In a robot's wrist, a toothed rack turns a gear, and the tooth forces push the rack away from it. This part backs the rack up.

Datum: the point on the supporting wall's front face squarely behind the gear's axis, at the middle of the rack's width. The axis runs parallel to the wall.
- Wall: aluminium, 15.7 mm thick, with a 10 mm bore through it at the datum.
- Rack: steel with hardened teeth and a plain flat back 19 mm wide, passing 3.08 mm in front of the wall. It slides 47 mm each way, and at one end of travel stops only 10 mm past the datum.
- The air cylinder pushes the rack with 691 N; pressure angle 20°.
- Two strokes per 6 s cycle, three shifts, little grease.
- It must be replaceable when worn.
- One per robot, 200 a year.

The push on the shoe is 691 × tan 20° = 252 N. It rubs on plain steel with little grease, so I choose phosphor bronze, which wears in place of the rack.

A round head, 16 mm across, stays under the rack over the whole stroke, since the rack always reaches at least 10 mm past the datum. Inside its 0.5 mm chamfer the face is 15 mm across, so the pressure is 252 / 177 = 1.4 MPa. The head is 3 mm thick and leaves about 0.08 mm of running play to the rack.

A stem 10.04 mm in diameter and 10 mm long is pressed into the bore. It ends short of the wall's far side, so a worn shoe can be driven out from behind with a pin. The part is turned from bar with the stem outward, and the face is finished in a collet.

The part in CadQuery (millimetres):

```python
"""Rack shoe."""

import cadquery as cq

SHOE_T = 3
SHOE_D = 16
SHOE_STEM = 10
SHOE_STEM_L = 10
LEAD_IN = 0.5

# profile of (radius, z), revolved about Z
SHOE_PROFILE = [
    (0, -SHOE_STEM_L),
    (SHOE_STEM / 2 - LEAD_IN, -SHOE_STEM_L),
    (SHOE_STEM / 2 + 0.02, LEAD_IN - SHOE_STEM_L),
    (SHOE_STEM / 2 + 0.02, 0),
    (SHOE_D / 2, 0),
    (SHOE_D / 2, SHOE_T - LEAD_IN),
    (SHOE_D / 2 - LEAD_IN, SHOE_T),
    (0, SHOE_T),
]

result = (
    cq.Workplane("XZ")
    .polyline(SHOE_PROFILE)
    .close()
    .revolve(360, (0, 0, 0), (0, 1, 0))
)
```
